We need one side wall for the 300 mm long, 231 mm high body of a robot that hangs outdoors from a power line; ten a year. Take x from mid-length and z from the underside. Two shoulder servos sit behind the wall at x ±133, z 193, tails inward. Each has a 27 mm wide raised face, from 13 mm outboard to 43 mm inboard of its axis, and M2.5 ears at 4 outboard, 18 and 40 inboard (±17.3 in height) and 48.5 inboard (±11). Each gives up to 8.4 N m.

The top plate's underside is at z 228.7, with M3 screws at x ±45 and ±102. End panels lie at x ±148.5, with screws at z 12, 84 and 156. Both rows run 12.5 mm inside the wall's outer face. Cross bars take M3 at x ±135.5, z 167. Fingers reach the servo plugs through 22 mm holes in the top plate, at x ±127, 24 mm in. Plugs inside must stay reachable from the side.

The wall must carry two servos and join three neighbours, yet stay open. I cut it from 2.28 mm 5052 sheet, which bends without cracking, and fold three 20 mm flanges on the brake. They hold clinch nuts, so every screw goes in from outside.

Two open bays leave a 12 mm bottom bar, a 20 mm middle bar and one diagonal in each bay. The diagonals are only 8.5 and 11.6 mm wide, and brace the frame while plugs stay in reach. Bare, the narrower one would yield to a sideways pull of about 50 N at its middle, so a 3.04 mm aluminium doubler of the same outline is bonded behind each, to bear a hand's grip.

The band above z 169 stays solid for the servos. Each gets a 27.6 mm slot for its raised face, 0.3 mm clear a side, and eight 2.7 mm ear holes. The slots run out through the wall's ends, because the servo's nose nearly reaches them. The end flanges therefore stop at z 168, below the slots. The top flange is notched 8.5 mm deep under the finger holes, which it would otherwise partly cover.

CAD program (build123d, mm):

```python
"""Near truss."""

import math
from build123d import *

def pair(y, x=0):
    return [(x, -y), (x, y)]


THIN = 1.52
PLATE = 2.28
THICK = 4.76
CLEAR = {2: 2.2, 2.5: 2.7, 3: 3.4, 4: 4.5}
CLINCH_HOLE = {2.5: 4.2, 3: 4.2, 4: 5.4}
L_RAISED_END = 43
L_RAISED_WIDE = 27
L_EAR_X, L_EAR_Y, L_TAIL_EARS = (-4, 18, 40), 17.3, pair(11, 48.5)
L_EARS = [p for x in L_EAR_X for p in pair(L_EAR_Y, x)] + L_TAIL_EARS
L_HORN_D = 27
L_SLOT = L_RAISED_WIDE + 0.6
SHOULDER_X = 133
SHOULDER_Z = 193
MODULE = 1
PINION_TEETH = 16
SECTOR_TEETH = 64
GEAR_CENTRES = MODULE * (PINION_TEETH + SECTOR_TEETH) / 2
PINION_X = SHOULDER_X - GEAR_CENTRES
BOX_X = 150
BOX_H = 231
BOX_Y = 60
END_X, TOP_Z = BOX_X - THIN, BOX_H - PLATE
BAY_X, BAYS, DIAGONAL = 127, ((12, 69), (89, 169)), 34
FLANGE, FLANGE_Y = 20, 47.5  # the trusses' flanges and the line of their nuts
END_FLANGE_TOP, END_NUT_Z, TOP_NUT_X = 168, (12, 84, 156), {-1: (-102, -45, 45, 102), 1: (-127, -45, 45, 127)}  # in the near and the far truss
FLANGE_NOTCH, NOTCH_DEEP = {-1: (112, BOX_X), 1: (84, 114)}, 8.5  # under the top plate's finger holes: where it starts and ends
TIE_X, TIE_Z = 135.5, 167
CUT = Mode.SUBTRACT


def face(origin=(0, 0, 0), z=(0, 0, 1), x=(1, 0, 0)):
    return Plane(origin, x_dir=x, z_dir=z)


def holes(points, d, plane=Plane.XY, depth=THICK):
    with Locations(plane), Locations(*points):
        Hole(d / 2, depth)


def windows(points, size, radius, plane=Plane.XY, depth=THICK):
    with BuildSketch(plane) as sketch:
        with Locations(*points):
            RectangleRounded(*size, radius)
    extrude(sketch.sketch, depth, both=True, mode=CUT)


def bend(start, run, up, length, t, angle, leg, radius=None):
    """A bend and its leg. It starts on the sheet's outer face at `start`, where the sheet runs along `run`, and turns toward `up`."""
    a, inner = math.radians(angle), radius or t
    outer = inner + t
    on = lambda r, turn, out=0: (r * math.sin(turn) + out * math.cos(turn), outer - r * math.cos(turn) + out * math.sin(turn))
    with BuildSketch(face(start, Vector(run).cross(Vector(up)), run)) as sketch:
        with BuildLine():
            ThreePointArc(on(outer, 0), on(outer, a / 2), on(outer, a))
            Polyline(on(outer, a), on(outer, a, leg), on(inner, a, leg), on(inner, a))
            ThreePointArc(on(inner, a), on(inner, a / 2), on(inner, 0))
            Line(on(inner, 0), on(outer, 0))
        make_face()
    extrude(sketch.sketch, length / 2, both=True)


def flange(corner, run, up, length, t, high):
    """A square flange, by the middle of its outside corner."""
    bend(Vector(corner) - Vector(run) * 2 * t, run, up, length, t, 90, high - 2 * t)


def servo_slot(x, y, way, depth, long=60):
    """The slot for a large servo's raised face, and its eight ear holes; its tail points along `way`."""
    windows([(x + way * (L_RAISED_END - long / 2 + 0.3), y)], (long, L_SLOT), 1, depth=depth)
    holes([(x + way * u, y + v) for u, v in L_EARS], CLEAR[2.5], depth=depth)


def truss(side):
    """x along the box, y up, z inward from its outer face."""
    flat_x, flat_z, (first, last) = END_X - 2 * PLATE, TOP_Z - 2 * PLATE, FLANGE_NOTCH[side]
    with BuildPart() as part:
        with BuildSketch() as sketch:
            with Locations((0, flat_z / 2)):
                Rectangle(2 * flat_x, flat_z)
            band = END_FLANGE_TOP + PLATE
            with Locations((0, (band + flat_z) / 2)):
                Rectangle(2 * END_X, flat_z - band)
            for low, high in BAYS:
                Polygon((-BAY_X, low), (BAY_X - DIAGONAL, high), (-BAY_X, high), align=None, mode=CUT)
                Polygon((DIAGONAL - BAY_X, low), (BAY_X, low), (BAY_X, high), align=None, mode=CUT)
            fillet([v for v in sketch.vertices() if abs(v.X) <= BAY_X], 0.5)
        extrude(amount=PLATE)
        flange((0, TOP_Z, 0), (0, 1, 0), (0, 0, 1), 2 * flat_x, PLATE, FLANGE)
        holes([(x, FLANGE_Y - BOX_Y) for x in TOP_NUT_X[side]], CLINCH_HOLE[3], face((0, TOP_Z, 0), (0, 1, 0)), PLATE)
        windows([(way * (first + last) / 2, -FLANGE) for way in (-1, 1)], (last - first, 2 * NOTCH_DEEP), 3, face((0, TOP_Z, 0), (0, 1, 0)), PLATE)
        for way in (-1, 1):
            flange((way * END_X, END_FLANGE_TOP / 2, 0), (way, 0, 0), (0, 0, 1), END_FLANGE_TOP, PLATE, FLANGE)
            holes([(z, BOX_Y - FLANGE_Y) for z in END_NUT_Z], CLINCH_HOLE[3], face((way * END_X, 0, 0), (1, 0, 0), (0, 1, 0)), PLATE)
            if side > 0:
                servo_slot(way * PINION_X, SHOULDER_Z, way, PLATE, L_HORN_D / 2 + L_RAISED_END + 0.6)
            else:
                servo_slot(way * SHOULDER_X, SHOULDER_Z, -way, PLATE)
            holes([(way * TIE_X, TIE_Z)], CLEAR[3], depth=PLATE)
    return part.part


with BuildPart() as part:
    add(truss(-1))
    mirror(about=Plane.YZ, mode=Mode.REPLACE)

result = part.part
```
